Inside an alternator, a 590 mm centrifugal blower turning at 1,800 rpm draws cooling air over the windings and throws it outward. A partition has to keep the air it throws out from returning to its inlet. The partition is fixed to the flat ends of eight bars in the frame, each with an M5 thread on a 617 mm circle round the shaft, 45° apart and the first at 22.5°. The frame's bore is 640 mm. A collar of 470 mm bore and 474 mm outside leads the air from the partition's inner edge to the blades. Assume dry air at up to 80 °C, and 300 pieces a year.

A flat ring does the job. It is 634 mm outside, which leaves 3 mm all round in the frame's bore, so it drops in without touching. Its 470 mm opening equals the collar's bore, and the collar is welded to the ring's face round it, so the air meets no step.

The blower's tips run at π × 0.59 × 30 = 56 m/s, which can build at most about 3.7 kPa. On the ring's 0.142 m² that is 530 N, or 66 N for each of the eight bars. The higher pressure is on the blower's side and presses the ring against the bars, so the M5 screws carry none of it and only hold the ring in place. Mild steel 3 mm thick carries this easily and stays flat enough to weld the thin collar to.

Eight 5.5 mm holes on the 617 mm circle match the bars. The ring is laser cut, and painted after welding.

The model, in FreeCAD:

```python
"""Air baffle. It parts the blower's outlet from its inlet, so that the air is drawn over the stator's back and end turns."""

import math
import FreeCAD as App
import Part
from FreeCAD import Vector

CLEAR = {4: 4.5, 5: 5.5, 6: 6.6, 8: 9, 10: 11, 12: 13.5, 16: 17.5}
LANDING_BARS = 8
AIR_BAFFLE_BORE = 470
AIR_BAFFLE_D = 634
AIR_BAFFLE_T = 3
AIR_BAFFLE_CIRCLE = 617


def polar(radius, angle):
    return Vector(radius * math.cos(math.radians(angle)), radius * math.sin(math.radians(angle)), 0)


LANDING_ANGLES = [(k + 0.5) * 360 / LANDING_BARS for k in range(LANDING_BARS)]
AIR_BAFFLE_HOLES = [polar(AIR_BAFFLE_CIRCLE / 2, angle) for angle in LANDING_ANGLES]

baffle = Part.makeCylinder(AIR_BAFFLE_D / 2, AIR_BAFFLE_T)
bore = Part.makeCylinder(AIR_BAFFLE_BORE / 2, AIR_BAFFLE_T)
holes = [Part.makeCylinder(CLEAR[5] / 2, AIR_BAFFLE_T, place) for place in AIR_BAFFLE_HOLES]

result = baffle.cut([bore] + holes)
Part.show(result)
```
